- Job: one of two floor feet of a laboratory stand. It carries an upright and spreads its load to two levelling feet.
- Datum: one end of the part; lengths run from there.
- Upright: 30 mm square, standing on top, centred at 467.5 mm, with a 130 mm gusset before and behind it.
- Levelling feet: M8 studs at 35 and 665 mm. They screw into bosses under the part, and their ends rise 19 mm above its underside.
- Cross tie to the other foot: two M8 screws at 427.5 and 507.5 mm, at mid-height. They screw into bosses on the part's side, and end 1 mm inside that side. The tie is on the left of one foot and on the right of the other.
- Load from the upright: 400 N down and 50 N·m along the part.
- Indoors, on a level floor. Ten a year.

The part is a beam on two feet 630 mm apart, loaded off its middle. It also needs room inside for the stud ends, so a hollow section suits it: mild steel S235 tube, 40 × 40 × 2 mm, sawn to 700 mm.

At the upright the load gives 54 N·m and the moment adds up to 34. On a section modulus of about 3,500 mm³ that is 25 MPa, far below yield. The 40 mm width leaves 5 mm each side of the upright for its weld. Only 1 mm of that is flat, as the tube's corners have a 4 mm radius, but under the edge of a 3 mm fillet the corner has fallen just 0.5 mm.

The levelling studs get 9 mm holes through the lower wall only. The tie's two 9 mm holes go through both side walls, so the same tube serves on either side of the stand. They lie at mid-height, where bending stress is lowest. At ten a year, sawing and drilling need no tooling.

The part in build123d (millimetres):

```python
"""Foot tube. It runs along z from the datum end at z = 0; its underside faces -y."""

from build123d import *

CLEAR = {2: 2.4, 3: 3.4, 4: 4.5, 5: 5.5, 6: 6.6, 8: 9, 10: 10.5, 12: 12.5}
TUBE_R = 4
PORTAL_X = 137.5
BASE, BASE_WALL = 40, 2
BASE_L = 700
BASE_X = 20
LEVELLER_IN = 35
TIE_SCREWS = (-40, 40)


def facing(point, way):
    """A place whose z points the given way."""
    return Plane(origin=point, z_dir=way).location


def tube_section(width, wall, height=None):
    with BuildSketch() as sketch:
        RectangleRounded(width, height or width, TUBE_R)
        RectangleRounded(width - 2 * wall, (height or width) - 2 * wall, TUBE_R - wall, mode=Mode.SUBTRACT)
    return sketch.sketch


TIE_HOLES = [PORTAL_X + x - BASE_X + BASE_L / 2 for x in TIE_SCREWS]  # through both walls, so that one tube serves either side

with BuildPart() as tube:
    extrude(tube_section(BASE, BASE_WALL), amount=BASE_L)
    with Locations(*[facing((0, -BASE / 2, z), (0, -1, 0)) for z in (LEVELLER_IN, BASE_L - LEVELLER_IN)]):
        Hole(CLEAR[8] / 2, 2 * BASE_WALL)
    with Locations(*[facing((0, 0, z), (1, 0, 0)) for z in TIE_HOLES]):
        Hole(CLEAR[8] / 2)

result = tube.part
```
